Each rear wheel of a golf trolley shows the end of its axle in the middle of the hub. A cap has to hide it and keep grass out.

- The hub's outer face is flat to a radius of 27 mm.
- Two 4 mm holes go through its 3 mm skin, 16 mm either side of the centre.
- The 12 mm axle ends 2.5 mm above that face, and its 16 mm bush 1 mm above it. Neither may touch the cap.
- No load but knocks, and the wheel's own turning.
- Sun, rain and hosing for years, in full view.
- Needed: 40,000 a year, two to a trolley.

Nothing pulls on this piece, so looks and weather decide. ASA keeps its black in the sun. It is moulded in a plain two-plate tool, whose core forms the hollow back.

At 49 mm across it stays 2.5 mm inside the edge of the hub's flat. It is 7 mm high with a 2.5 mm roof. The roof's underside is 4.5 mm above the hub, which leaves 2 mm over the axle's end.

Two stalks, 5 mm across, come down from the roof to the hub's face. From there 3.8 mm pegs go 4 mm on, through the skin. They place the cap, and glue holds it. The rim steps down before it meets the wheel.

A solid stalk is 5.3 mm thick where it meets the 2.5 mm roof, and the face sinks over it as it cools. So a pin in the tool's core leaves a hole in each, from the peg's end up to the roof's underside. The hole is 2.5 mm across at its mouth and narrows to 2.3 mm, so that the pin draws. That leaves a wall of 0.65 to 0.7 mm in the peg and at most 1.5 mm in the stalk, 0.6 of the roof's.

The model, in build123d:

```python
"""Hub cap. z runs outward along the axle, and the hub's outer face lies at z = 21."""

import math
from build123d import *

DRAFT = 0.7
DISH = [(0, 21), (27, 21), (54, 23, 60), (96, 41, 120), (134, 56)]
HUB_CAP_D, HUB_CAP_PEGS = 49, [(-16, 0), (16, 0)]


def place(axis, u, v, h):
    return Vector(*{"x": (h, u, v), "y": (u, h, v), "z": (u, v, h)}[axis])


def path(points, inset=0):
    """The straights (two points) and arcs (three, and the centre) of an outline, moved inward by inset."""
    tips, n = [Vector(p[0], p[1]) for p in points], len(points)
    hand = math.copysign(1, sum(tips[k - 1].cross(tips[k]).Z for k in range(n)))
    ways = [(tips[(k + 1) % n] - tips[k]).normalized() for k in range(n)]
    bends = [math.atan2(ways[k - 1].cross(ways[k]).Z, ways[k - 1].dot(ways[k])) for k in range(n)]
    radii = [p[2] if len(p) > 2 else 0 for p in points]
    legs = [r * math.tan(abs(b) / 2) for r, b in zip(radii, bends)]
    room = [min(1, 0.98 * (tips[(k + 1) % n] - tips[k]).length / max(legs[k] + legs[(k + 1) % n], 1e-9)) for k in range(n)]
    knees = []
    for k in range(n):
        a, b = (Vector(-w.Y, w.X) for w in (ways[k - 1], ways[k]))
        tip, side = tips[k] + (a + b) * (hand * inset / (1 + a.dot(b))), math.copysign(1, bends[k])
        if not radii[k] or abs(bends[k]) < 1e-3:
            knees.append((tip,))
            continue
        r = max(radii[k] * min(room[k - 1], room[k]) - inset * side * hand, 0.3)
        leg = r * math.tan(abs(bends[k]) / 2)
        centre = tip - ways[k - 1] * leg + a * (side * r)
        knees.append((tip - ways[k - 1] * leg, centre + (tip - centre).normalized() * r, centre, tip + ways[k] * leg))
    parts = []
    for k, knee in enumerate(knees):
        if len(knee) > 1:
            parts.append((knee[0], knee[1], knee[3], knee[2]))
        parts.append((knee[-1], knees[(k + 1) % n][0]))
    return parts


def edge_of(part):
    return Edge.make_line(*part) if len(part) == 2 else Edge.make_three_point_arc(*part[:3])


def lean(depth, draft=DRAFT):
    return abs(depth) * math.tan(math.radians(draft))


def spun(profile, axis="z", at=(0, 0)):
    """A profile (radius, height), revolved."""
    section = Face(Wire([edge_of([place(axis, at[0] + p.X, at[1], p.Y) for p in part]) for part in path(profile)]))
    return Solid.revolve(section, 360, Axis(place(axis, *at, 0), place(axis, 0, 0, 1)))


def rod(axis, at, h0, h1, d):
    return Solid.make_cylinder(d / 2, abs(h1 - h0), Plane(place(axis, *at[:2], min(h0, h1)), z_dir=place(axis, 0, 0, 1)))


def cone(axis, at, root, tip, d, draft=DRAFT):
    """A boss or cored hole of diameter d at its tip, wider by its draft toward the root."""
    return spun([(0, root), (d / 2 + lean(tip - root, draft), root), (d / 2, tip), (0, tip)], axis, at[:2])


floor, r = DISH[0][1], HUB_CAP_D / 2
with BuildPart() as cap:
    add(spun([(0, floor + 7), (r - 4, floor + 7, 1), (r - 2.5, floor + 4.5), (r - 0.2, floor + 4, 1), (r, floor), (r - 2, floor), (r - 2.3, floor + 2), (r - 6, floor + 4.5), (0, floor + 4.5)]))
    add([peg for p in HUB_CAP_PEGS for peg in (rod("z", p, floor - 4, floor, 3.8), cone("z", p, floor + 5, floor, 5, 2))])
    add([cone("z", p, floor - 4, floor + 4.5, 2.3) for p in HUB_CAP_PEGS], mode=Mode.SUBTRACT)  # cored up to the roof, so that its face doesn't sink

result = cap.part
```
